- Plate behind the gears of a robot's tool roll joint. It holds the motor and the shaft's tail bearing.
- Datum: shaft axis at the plate's rear face, z forward, x up.
- Gears: centre distance 17.5; motor shaft at (−16.0, 7.1).
- Motor, from behind: 12 x 10, boss 4 x 0.8, M1.6 threads 4.5 to each side along y, open to the gears 1.5 deep. Screws M1.6 x 3, with a 0.3 washer.
- Bearing 10 x 15 x 4, slides, 0.8 proud of the rear face; a wave washer ahead of it, 12.4 x 14.7, works at 0.9.
- Cap, on the front face: M2 threads at (15, 9.5), (−14, −11.5); 3 mm dowel holes at (15, −9.5), (−19.5, −5).
- Behind: board on M2 screws at (7.3, ±11.4); a bracket with 2.2 mm pegs at (−13.5, −3.5), (−7.5, −11) and an M2 screw midway.
- Room: x −29 to 20, |y| under 15, corners cut so that x + |y| stays under 29 and |y| − x under 38.
- Bearing 42 N; gear teeth 51 N. 150 a year.

Gear play depends on the distance between the tail bearing and the motor, so both seats are cut in one piece, milled from an aluminium block.

The plate is 5 mm thick. The bearing's seat is 15.01 mm wide and 4.1 deep: 3.2 for the bearing and 0.9 for the washer, whose spring can then push the sliding ring. A 12.4 mm hole goes on through for the shaft.

Under the motor only 1.5 mm is left. An M1.6 x 3 screw then enters the motor by 3 − 0.3 − 1.5 = 1.2 mm and stays short of its gears. The recess for the motor is open toward the plate's corner, and leaves 1.8 mm of wall to the bearing's seat. A 4.03 mm hole centres the motor's boss.

Two pressed dowels place the plate in the cap, so that tail and front bearing line up. M2 threads cut in the plate hold the board and the bracket.

The part in CadQuery (millimetres):

```python
"""Tool motor plate."""

import math
import cadquery as cq

LEAD = 0.4  # lead-in chamfer
SLIDE = 0.01  # play of a bearing's ring that has to slide, H7 or g6
PRESS_PIN = 0.02  # interference of a dowel in aluminium
PILOT_PLAY = 0.03  # play of the motor's boss in the hole that centres it
CLEAR = {1.6: 1.8, 2: 2.4}  # clearance holes, ISO 273

# 12 mm motor
BOSS, MOTOR_SCREW, MOTOR_HOLES = 4, 1.6, 4.5

# Tool roll drive
MODULE, TEETH, PINION, ANGLE = 0.5, 56, 14, 156
WEB = 1.5
SCREWS = [(15, 9.5), (-14, -11.5)]
PINS = [(15, -9.5), (-19.5, -5)]
PEGS = [(-13.5, -3.5), (-7.5, -11)]
PLATE = [(19.5, -9), (19.5, 9), (14, 14.5), (-23, 14.5), (-23, -8), (-16.5, -14.5), (14, -14.5)]
CORNER = 3

ROLL_PLATE, MOTOR_RELIEF, PLATE_PIN = 5, 16.4, 3  # thickness; the recess for the motor; dowels that set the gears' distance
TAIL_BEARING = (10, 15, 4)
TAIL_PROUD = 0.8
TAIL_SPRING = (12.4, 14.7, 0.2, 0.9)  # a wave washer preloads both bearings: bore, outside, sheet, working height
ROLL_BOARD_HOLES = [(7.3, 11.4), (7.3, -11.4)]

# Diameter and depth of the plate's seat for the tail bearing and its wave washer.
seat = TAIL_BEARING[1] + SLIDE
depth = TAIL_BEARING[2] - TAIL_PROUD + TAIL_SPRING[3]

distance = MODULE * (TEETH + PINION) / 2
x = distance * math.cos(math.radians(ANGLE))
y = distance * math.sin(math.radians(ANGLE))
motor_screws = [(x, y + side * MOTOR_HOLES) for side in (-1, 1)]

# Midway between the pegs of the slip ring's stay.
stay_screw = tuple((a + b) / 2 for a, b in zip(*PEGS))

plate = (
    cq.Workplane("XY")
    .polyline(PLATE).close()
    .extrude(ROLL_PLATE)
    .edges("|Z").fillet(CORNER)
    .faces("<Z").workplane(origin=(0, 0, 0))
    .cboreHole(TAIL_SPRING[0], seat, depth)
    .faces("<Z").edges(cq.selectors.RadiusNthSelector(-1)).chamfer(LEAD)
)

# The motor's recess is round toward the wheel and open at the plate's corner.
r = MOTOR_RELIEF / 2
mid = r * math.sqrt(0.5)
relief = (
    cq.Workplane("XY", origin=(x, y, 0))
    .moveTo(r, 2 * r)
    .lineTo(r, 0)
    .threePointArc((mid, -mid), (0, -r))
    .lineTo(-2 * r, -r)
    .lineTo(-2 * r, 2 * r)
    .close()
    .extrude(ROLL_PLATE - WEB)
)

result = (
    plate.cut(relief)
    .faces(">Z").workplane(origin=(0, 0, 0))
    .pushPoints([(x, y)]).hole(BOSS + PILOT_PLAY)
    .pushPoints(motor_screws).hole(CLEAR[MOTOR_SCREW])
    .pushPoints(SCREWS + PEGS).hole(CLEAR[2])
    .pushPoints(PINS).hole(PLATE_PIN - PRESS_PIN)
    .pushPoints([*ROLL_BOARD_HOLES, stay_screw]).hole(2)
)
```
